The forearm of our robot is turned by a reducer whose hollow input needs a gear. Take the input's end face as zero, positive away from the reducer.

The input has a 46.96 mm spigot, 4 mm high, and six M5 threads on 32 mm radius. The driving pinion has 42 teeth, module 1.5, 20° pressure angle, at 93 mm centres, with teeth from -1 to 13 mm; the step should be about 1.95 to 1.

A second shaft passes through the middle. Its ball bearing, 47 mm outside and 7 wide, lies against the spigot's end, and your gear has to hold it. That shaft carries another gear, whose teeth begin at 15 mm and whose 38.6 mm hub reaches back to 11.

Expect 15 N m at peak and 2,350 rpm, in grease. 1,500 a year; flank grinding is bought outside.

The centres and the pinion fix 82 teeth on a 126 mm blank, and I make them 12 mm wide so the pinion overlaps on both sides.

One bore does two jobs. It runs 11 mm deep at 46.98 mm: the first 4 centre the gear on the spigot, and the next 7 hold the bearing's outer ring tight. A lip with a 44 mm hole stops the ring, so it is caught between lip and spigot without a circlip. The other gear's hub passes through that hole.

Only 15 mm is free in front, so the screw heads sink 5.5 mm into the gear and the lip ends at 13.5.

It is turned from 16MnCr5, drilled, hobbed with stock and case-hardened. Bore and seating face are ground together in our shop, because they decide how true the teeth run, and the flanks are ground outside.

The model, in CadQuery:

```python
"""J4 gear. The input's end face, the brief's zero, lies at z = 131; z points away from the reducer."""

import math
import cadquery as cq


def polar(radius, angle):
    return (radius * math.cos(math.radians(angle)), radius * math.sin(math.radians(angle)))


TIGHT = 0.02
BACKLASH = 0.06  # of the module, on each gear
module, teeth = 1.5, 82
start, end = 131, 143
top = 144.5
edge = 0.5  # chamfer
tip, hub = 126 / 2, 52 / 2
seat, bore = (47 - TIGHT) / 2, 44 / 2
shoulder = 142


def half_tooth(module, teeth, radius, backlash=BACKLASH):
    """Half the angle of a 20 degree involute tooth at a radius."""
    pressure = math.radians(20)
    there = math.acos(min(module * teeth / 2 * math.cos(pressure) / radius, 1))
    return math.degrees((math.pi / 2 - backlash) / teeth + math.tan(pressure) - pressure - math.tan(there) + there)


def tooth_gap(module, teeth, start, end):
    """The gap between two teeth of a spur gear, centred on +x."""
    pitch = module * teeth / 2
    root, rim = pitch - 1.25 * module, pitch + 1.1 * module
    foot = max(pitch * math.cos(math.radians(20)), root + 0.3 * module)
    flank = [(r, 180 / teeth - half_tooth(module, teeth, r)) for r in (foot, (foot + rim) / 2, rim)]
    floor = (root, flank[0][1] - math.degrees(0.2 * module / root))
    left, right = ([polar(r, s * a) for r, a in [floor, *flank]] for s in (1, -1))
    return (
        cq.Workplane("XY", origin=(0, 0, start))
        .moveTo(*right[0])
        .lineTo(*left[0])
        .lineTo(*left[1])
        .threePointArc(left[2], left[3])
        .lineTo(*right[3])
        .threePointArc(right[2], right[1])
        .close()
        .extrude(end - start)
        .val()
    )


# (radius, level) around the stepped blank, with its outer corners chamfered
profile = [
    (tip - edge, start),
    (tip, start + edge),
    (tip, end - edge),
    (tip - edge, end),
    (hub, end),
    (hub, top - edge),
    (hub - edge, top),
    (bore + edge, top),
    (bore, top - edge),
    (bore, shoulder + edge),
    (bore + edge, shoulder),
    (seat, shoulder),
    (seat, start + edge),
    (seat + edge, start),
]
wheel = cq.Workplane("XZ").polyline(profile).close().revolve(360, (0, 0, 0), (0, 1, 0))

# gaps of the spur gear, with a tooth on +x
gap = tooth_gap(module, teeth, start, end)
gaps = cq.Workplane("XY").polarArray(0, 180 / teeth, 360, teeth).eachpoint(lambda place: gap.moved(place))
wheel = wheel.cut(gaps)

# bolt holes
wheel = (
    wheel.copyWorkplane(cq.Workplane("XY", origin=(0, 0, end)))
    .polarArray(32, 0, 360, 6)
    .cboreHole(5.5, 9.5, 5.5)
)

result = wheel
```
